A robot's mop disc plugs into its drive shaft from below and is pulled off by hand for washing. This part is the plug: it is carried by the plastic disc, takes the torque and is held up by a magnet.

Take the lower end face of the drive shaft as zero. The shaft's hexagonal socket goes up from there to a magnet at 12.5 mm. It is 6.08 mm across flats at the top and 6.34 mm at the mouth. The disc's hub lies directly under the shaft and is 12.5 mm deep; the plug must not show on its underside.

Torque is 0.15 N m in use. One motor drives two mops, and if one jams, it can take nearly all the motor's torque: up to 0.8 N m. The mop is wet for hours, with household cleaner in the water. 60,000 a year.

The socket is a hexagon, so I use drawn hexagon bar, 6 mm across flats, and saw it to length. The bar's own faces are true enough to fit, and nothing is machined. Tumbling takes off the burrs, so the ends enter the socket and don't scratch hands.

It is 22 mm long. The upper 12.5 mm fills the socket and reaches the magnet's face, since any air gap would weaken the hold. The lower 9.5 mm is moulded into the disc's hub, where the six flats carry the torque. That leaves 3 mm of plastic under it.

The steel has to be both magnetic and stainless. The common 304 grade is hardly attracted by a magnet, and plain steel would rust in the wet hub. Grade 420 does both jobs, but only when hardened: drawn bar comes soft, and soft 420 stains in water. So the sawn pieces must be hardened before they are tumbled. A jam twists the bar with 800 N mm / 40.6 mm³ = 20 MPa, so strength doesn't decide the size.

CAD program (CadQuery, mm):

```python
"""Mop stub. z = 0 is the floor under the robot; the drive shaft's lower end face is at z = 14.5."""

import math
import cadquery as cq

STUB_Z = (5, 27)
HEXAGON = 6

result = (
    cq.Workplane("XY", origin=(0, 0, STUB_Z[0]))
    .polygon(6, 2 * HEXAGON / math.sqrt(3))
    .extrude(STUB_Z[1] - STUB_Z[0])
)
```
